Fresh air for burning smoke is to be warmed on the outside of a steel firebox and led to the ends of four air tubes on both its sides. Design what encloses that air; 1,500 are needed a year. The firebox walls, outside, are 668 mm wide at the front and 491 mm deep, with the sides leaning in 7° and a flat back. Floor and roof plates, 458 mm apart, stick out 33 mm beyond these walls. Air comes up through one slot in the floor on the right: 68 × 20 mm, parallel to the wall, from 70 to 138 mm behind the front plates and from 3.5 to 23.5 mm off the wall. The tubes stick 6 mm out of the side walls, the nearest 115 mm behind the front. No smoke or room air may leak in, and the walls get very hot.

One slot on the right has to serve both sides, so the air must be able to cross behind the firebox. A single channel round both sides and the back does this and gives the air the whole hot wall to pass.

It is 2 mm S235, laser-cut, folded four times and MIG-welded to walls, floor and roof, then stove-painted. The sheet stands 25 mm off the walls. That covers the slot and leaves 19 mm beyond the tube ends. The flow area is 25 × 458 = 11,450 mm², nine times the slot's 1,270 mm², so the channel hardly throttles the air.

With its thickness the jacket reaches 27 mm out, which leaves a 6 mm land on floor and roof for the weld. At the front, each side steps in at 45° to meet the wall 45 mm behind the front plates. The same sheet thus closes its own ends, and full depth is reached at 70 mm, where the slot begins.

CAD program (CadQuery, mm):

```python
"""Air jacket."""

from math import cos, radians, sin, tan
import cadquery as cq

SIDES = (1, -1)
HEAVY = 2
PLATE = 5
FIRE_X, FIRE_D, FIRE_TAPER = 329, 486, 7
FLOOR_Z = 205
ROOF_Z = 668
HEARTH_Z = FLOOR_Z + PLATE
JACKET_FROM, JACKET_STEP, JACKET_OUT = 45, 70, 30


def section(points, t, height):
    """Sheet folded along these points, with the metal on their left and inside radii of one thickness."""
    near = [cq.Vector(*p) for p in points]
    along = [(b - a).normalized() for a, b in zip(near, near[1:])]
    left = [cq.Vector(-d.y, d.x) for d in along]
    far = [p + (m + n) * (t / (1 + m.dot(n))) for p, m, n in zip(near, left[:1] + left, left + left[-1:])]
    outline = [(p.x, p.y) for p in near + far[::-1]]
    sheet = cq.Workplane("XY").polyline(outline).close().extrude(height)
    for p, q, m, n in zip(near[1:], far[1:], left, left[1:]):
        inside, outside = (q, p) if m.cross(n).z > 0 else (p, q)
        for corner, radius in ((inside, t), (outside, 2 * t)):
            middle = (corner.x, corner.y, height / 2)
            sheet = sheet.edges(cq.selectors.NearestToPointSelector(middle)).fillet(radius)
    return sheet


def fire_wall(i, s, out):
    """Point s along the side wall's inner face from its front, and out from that face; the wall is PLATE thick."""
    a = radians(FIRE_TAPER)
    return (i * (FIRE_X - s * sin(a) + out * cos(a)), s * cos(a) + out * sin(a))


step = [(JACKET_FROM, PLATE), (JACKET_STEP, JACKET_OUT)]
right, left = ([fire_wall(i, s, out) for s, out in step] for i in SIDES)
rear_y = FIRE_D + JACKET_OUT
rear_x = FIRE_X + JACKET_OUT / cos(radians(FIRE_TAPER)) - rear_y * tan(radians(FIRE_TAPER))

result = section(
    [*left, (-rear_x, rear_y), (rear_x, rear_y), *right[::-1]],
    HEAVY,
    ROOF_Z - HEARTH_Z,
)
```
